A ball bearing, 25 × 52 × 15, fixes a motor's shaft endwise. It sits in an aluminium hub that grows away from it when warm, so its outer ring must be clamped. Please design the piece that does this.

From the hub's rear face: the bearing stands 0.25 mm proud. Its outer ring offers a flat land from 45 to 52 across; the inner ring, 33.6 across, turns and must not be touched. The shaft behind it is 32 across. Four M4 screws come through the hub from the front, on a 63 circle at right angles, and reach 4.75 mm beyond the hub's face. They are tightened while the hub is still open behind; once the motor is closed, nobody can hold a nut there. Each is tightened to about 1 kN.

There is room to 120 across and 15 mm deep. Dry, 100 °C. Quantity: 5,000 a year.

A flat ring with four threads does the job. It is cut by laser from S235 plate, drilled, tapped M4 and zinc plated; the threads replace loose nuts, which could not be held once the motor is closed.

The bore is 44, so the ring covers the whole land of the outer ring and stays 5 mm clear of the inner one all round. The outside is 74, which leaves 3.5 mm of steel beyond each thread.

The thickness, 6.35, comes from bending. The ring rests on the bearing, not on the hub, so the screws pull about 7.25 mm outside the support. 4,000 N × 7.25 mm / 2π = 4.6 Nm, and the section through a hole, 11 × 6.35, sees about 62 MPa. A 3 mm plate would see 280 MPa and dish. The screws find 4.5 mm of thread, and the ring is thick enough that they do not come out behind.

The part in CadQuery (millimetres):

```python
"""Bearing retainer. Clamps the fixed bearing's outer ring.

Z = 0 is the face that lies on the bearing, 0.25 behind the hub's rear face; Z runs away from the hub.
"""

import cadquery as cq

RETAINER_CIRCLE = 63
RETAINER_D, RETAINER_BORE, RETAINER_T = 74, 44, 6.35

ring = (
    cq.Workplane("XY")
    .circle(RETAINER_D / 2)
    .circle(RETAINER_BORE / 2)
    .extrude(RETAINER_T)
    .cut(
        cq.Workplane("XY")
        .polarArray(RETAINER_CIRCLE / 2, 0, 360, 4)
        .circle(4 / 2)
        .extrude(RETAINER_T)
    )
)

result = ring
```
